A small twin-rotor aircraft carries each rotor on an outrigger 35 mm deep, 31 mm of it between the flanges, and this flat member is its upper flange. With x outboard from the aircraft's middle and y fore and aft from the rotor shaft, it joins two 6 mm posts tapped M2.5 at x 52, y ±50; a tip block at x 177 to 184, tapped M2 at x 180.5, y ±3.5, with 2 mm dowels at y ±8.5; two upright tabs, 12 × 2 mm, at x 57, y ±30; and two strut tenons, 7 × 2 mm, at x 91, y ±38.1, turned 16.7° to converge on the tip. Rotor thrust loads it lengthwise with 61 N and sideways with 3 N at the tip while the rotor shakes it at up to 1,470 rpm, a gear at x 45 to 50 turns through its level within y ±29, and 20 are needed a year.

The forces are small, so the plate is shaped for stiffness against the rotor's shaking. I rout it from 2 mm 7075 sheet, then tumble and anodise it. Two chords 5.5 mm wide run straight from the posts to the tip, through the strut tenons. At the tenon slots the braces are still one with the chords, so at least 7.3 × 2 mm of metal is left beside a slot, and half of 61 N makes 2.1 MPa there. In the plain chord further out, 5.5 × 2 mm, it would make 2.8 MPa.

Two 4.5 mm braces cross at x 162 and stop the frame from racking fore and aft. Beyond the crossing the plate stays solid between the braces, to hold the screws and dowels. The root bar is 7 mm wide and begins at x 53.5, which clears the gear by 3.5 mm.

The slots are 2.1 mm wide, which leaves a little room for adhesive. Their round ends lie outside the tabs' width, so square tabs go in without filing.

CAD program (CadQuery, mm):

```python
"""Upper truss."""

from math import atan2, cos, degrees, hypot, radians, tan
import cadquery as cq

SIDES = (-1, 1)
M2_CLEAR = 2.2
M25_CLEAR = 2.7
DOWEL_FREE = 2.02
CUTTER_R = 1.5  # corner radius of the two side windows; the slots' ends have 1.05
TIP_X = 177
TIP_L = 7
TIP_SCREW_Y = 3.5
TIP_DOWEL_Y = 8.5
PLATE_T = 2
SIDE_X = 56
TAB_Y = 30
TAB_W = 12
SLOT_PLAY = 0.1
POST_X = 52
POST_Y = 50
POST_D = 6
CHORD_ROOT, CHORD_TIP, CHORD_W = (58, 48), (178, 12), 5.5
BRACE_CROSS_X, BRACE_W, ROOT_BAR = 162, 4.5, (53.5, 60.5)
STRUT_X = (91, 168)
TENON_W = 7


def rounded_plate(points, radius):
    outline = cq.Sketch().polygon([*points, points[0]]).vertices().fillet(radius).reset()
    return cq.Workplane("XY").placeSketch(outline).extrude(PLATE_T)


TIP_END = TIP_X + TIP_L
CHORD_ANGLE = degrees(atan2(CHORD_TIP[1] - CHORD_ROOT[1], CHORD_TIP[0] - CHORD_ROOT[0]))


def chord_y(x):
    return CHORD_ROOT[1] + (x - CHORD_ROOT[0]) * tan(radians(CHORD_ANGLE))


strut_x = STRUT_X[0]

edge, rim = CHORD_W / 2 / cos(radians(CHORD_ANGLE)), POST_D / 2 + 1.5
half = [(ROOT_BAR[0], POST_Y - 14), (POST_X - rim, POST_Y - 6), (POST_X - rim, POST_Y + rim), (ROOT_BAR[1], POST_Y + rim),
        (ROOT_BAR[1] + 6, chord_y(ROOT_BAR[1] + 6) + edge), (TIP_END, chord_y(TIP_END) + edge)]
slope = CHORD_ROOT[1] / (BRACE_CROSS_X - CHORD_ROOT[0])
brace = BRACE_W / 2 * hypot(1, slope)
apex, rise = BRACE_CROSS_X - brace / slope, -tan(radians(CHORD_ANGLE))
fork = CHORD_ROOT[0] + (edge + brace) / (slope - rise)
corner = BRACE_CROSS_X + (chord_y(BRACE_CROSS_X) - edge - brace) / (slope + rise)

plate = rounded_plate([*((x, -y) for x, y in half), *reversed(half)], 2)
root = (apex - ROOT_BAR[1]) * slope
plate = plate.cut(rounded_plate([(ROOT_BAR[1], -root), (apex, 0), (ROOT_BAR[1], root)], 2))
for s in SIDES:
    window = [(fork, s * (chord_y(fork) - edge)), (BRACE_CROSS_X, s * brace), (corner, s * (chord_y(corner) - edge))]
    plate = plate.cut(rounded_plate(window[::s], CUTTER_R))
    plate = (
        plate.pushPoints([(SIDE_X + PLATE_T / 2, s * TAB_Y)])
        .slot2D(TAB_W + PLATE_T + SLOT_PLAY, PLATE_T + SLOT_PLAY, 90)
        .cutBlind(PLATE_T)
    )
    plate = (
        plate.pushPoints([(strut_x, s * chord_y(strut_x))])
        .slot2D(TENON_W + PLATE_T + SLOT_PLAY, PLATE_T + SLOT_PLAY, s * CHORD_ANGLE)
        .cutBlind(PLATE_T)
    )
    for x, y, d in ((POST_X, POST_Y, M25_CLEAR), (TIP_X + TIP_L / 2, TIP_SCREW_Y, M2_CLEAR), (TIP_X + TIP_L / 2, TIP_DOWEL_Y, DOWEL_FREE)):
        plate = plate.pushPoints([(x, s * y)]).circle(d / 2).cutBlind(PLATE_T)

result = plate
```
